Inside a wheel hub, a ring of magnets turns round a fixed stator and has to drive a gear. Your part joins ring and gear.

Datum: the gear's flange face, on the wheel's axis, counting toward the stator. A 40 mm hub stands up from that face, with three M4 threads round it on a 54 mm circle. The magnet ring, steel-backed, is 131.94 mm across and 18 mm long; it must sit from 13 to 31 mm, bonded in place. The air gap inside it is only 0.5 mm.

Room: the rim's bore is 141 mm. From 26 mm on, a cover narrows it to 134 mm. A fixed brake, 82 mm across, begins at 7 mm, and the windings at 8.

Peak torque 12.5 N·m at up to 350 rpm, dry. 120 a year.

With a 0.5 mm air gap, running true matters more than strength. I turn the bell from 6061 aluminium, and finish the gear's bore and the magnet seat in one chucking. The ring brings its own steel back, so the bell needn't carry magnetic flux.

The web is 3 mm thick, which leaves 4 mm to the brake. Outside, 138 mm clears the rim by 1.5 mm all round. The wall is 5 mm thick up to a shoulder at 13 mm, where the ring stops, and 3 mm round the ring. It ends at 24.5 mm, 1.5 mm short of the cover, so it holds the ring over 11.5 mm and the rest stands free.

That is enough: 12.5 N·m at 66 mm radius is 190 N on the bond. The three screws see 12.5 / (3 x 0.027) = 154 N each. Six 20 mm holes lighten the web.

CAD program (FreeCAD, mm):

```python
"""Rotor bell. z runs along the axis toward the stator, from the web's stator side: the gear's flange face is at z = -3, so levels here are 3 less than those counted from that face."""

import FreeCAD as App
import Part
from FreeCAD import Vector
from math import cos, hypot, radians, sin

CLEAR = {3: 3.4, 4: 4.5, 5: 5.5, 6: 6.6, 8: 9, 10: 11}
UP = Vector(0, 0, 1)
FIT = 0.02


def polar(r, angle):
    return r * cos(radians(angle)), r * sin(radians(angle))


def circle_of(r, count, first=0):
    return [polar(r, first + k * 360 / count) for k in range(count)]


SUN_FLANGE = (-8, -3)
SUN_HUB_D = 40
STATOR_Z = (10, 28)
MAGNET_R = 66
BELL_R = 69
BELL_WEB = 0
BELL_END = 21.5
BELL_SCREWS = circle_of(27, 3)
BELL_OUT = [(BELL_R, SUN_FLANGE[1], 0.5), (BELL_R, BELL_END, 0.5)]
BELL_IN = [
    (SUN_HUB_D / 2 + FIT, SUN_FLANGE[1], 0.5),
    (SUN_HUB_D / 2 + FIT, BELL_WEB),
    (MAGNET_R - 2, BELL_WEB),
    (MAGNET_R - 2, STATOR_Z[0]),
    (MAGNET_R, STATOR_Z[0]),
    (MAGNET_R, BELL_END, 0.5),
]
BELL_HOLES = [(p, d) for points, d in ((BELL_SCREWS, CLEAR[4]), (circle_of(48, 6, 30), 20)) for p in points]


def chamfered(points):
    """The outline with each corner that has a third figure cut off by so much."""
    out = []
    for before, p, after in zip(points[-1:] + points, points, points[1:] + points[:1]):
        for q in (before, after) if len(p) > 2 else ():
            f = p[2] / hypot(q[0] - p[0], q[1] - p[1])
            out.append((p[0] + (q[0] - p[0]) * f, p[1] + (q[1] - p[1]) * f))
        out += [p] * (len(p) == 2)
    return out


def lathe(outside, inside):
    section = [Vector(r, 0, z) for r, z in chamfered(outside + inside[::-1])]
    face = Part.Face(Part.makePolygon(section + section[:1]))
    return face.revolve(Vector(0, 0, 0), UP, 360)


def drill(shape, holes):
    depth = BELL_WEB - SUN_FLANGE[1] + 1
    return shape.cut([Part.makeCylinder(d / 2, depth, Vector(x, y, SUN_FLANGE[1]), UP) for (x, y), d in holes])


bell = lathe(BELL_OUT, BELL_IN)
bell = drill(bell, BELL_HOLES)

result = bell
Part.show(result)
```
